Eleven of these pins in each cabinet stop drawers or ride on their ramps, 6,600 a year in all. A pin is fixed for good in a 4 mm steel plate, in a 4 mm hole countersunk at 90 degrees to 6.4 mm on the far side, where the plate slides 0.5 mm from a guide and nothing may stand out. From the plate's near face, the pin passes through a 7 mm wide slot in a wall that ends 1.5 mm out. It then meets a drawer's ramp, which spans 4.7 to 14.7 mm, and must stay clear of the drawer side at 14.7 mm. Neighbouring pins stand 14 mm apart, and a 6 mm high nose must pass between them with 2 mm to spare. A locked drawer pushes sideways with 200 N.

Pins 14 mm apart that leave 8 mm between them are 6 mm thick, which also runs freely in the 7 mm slot. Each stands 11 mm out, so it overlaps the ramp by 6.3 mm and stays 3.7 mm clear of the drawer. A 0.5 mm chamfer eases the tip.

It is turned from mild steel, soft enough to be riveted over, and zinc plated. The shank starts at 3.9 mm diameter and 5.1 mm length, about 61 mm³, which is what the hole and its countersink hold. Set, it ends flush with the plate.

The shoulder keeps the pin upright under the side load. With 200 N at the middle of the overlap, 7.9 mm out, the pin rocks on its shoulder's edge, 3 mm from the axis. The shank is pulled with 200 x 7.9 / 3 = 530 N, or 42 MPa.

CAD program (FreeCAD, mm):

```python
"""Lock pin."""

import FreeCAD as App
import Part
from FreeCAD import Vector

PIN_D = 6
PIN_L = 11
PIN_CHAMFER = 0.5
PIN_TAIL = 4
PIN_HEAD = 6.4
SHANK_D, SHANK_L = 3.9, 5.1  # a pin's tail before it is riveted over
BAR_T = 4
riveted = True

pin = Part.makeCylinder(PIN_D / 2, PIN_L)
top_edges = [e for e in pin.Edges if e.BoundBox.ZMin > PIN_L / 2]
pin = pin.makeChamfer(PIN_CHAMFER, top_edges)
if riveted:
    head_h = (PIN_HEAD - PIN_TAIL) / 2
    head = Part.makeCone(PIN_HEAD / 2, PIN_TAIL / 2, head_h, Vector(0, 0, -BAR_T))
    tail = Part.makeCylinder(PIN_TAIL / 2, BAR_T - head_h, Vector(0, 0, head_h - BAR_T))
    pin = pin.multiFuse([tail, head])
else:
    pin = pin.fuse(Part.makeCylinder(SHANK_D / 2, SHANK_L, Vector(0, 0, -SHANK_L)))

result = pin.removeSplitter()
Part.show(result)
```
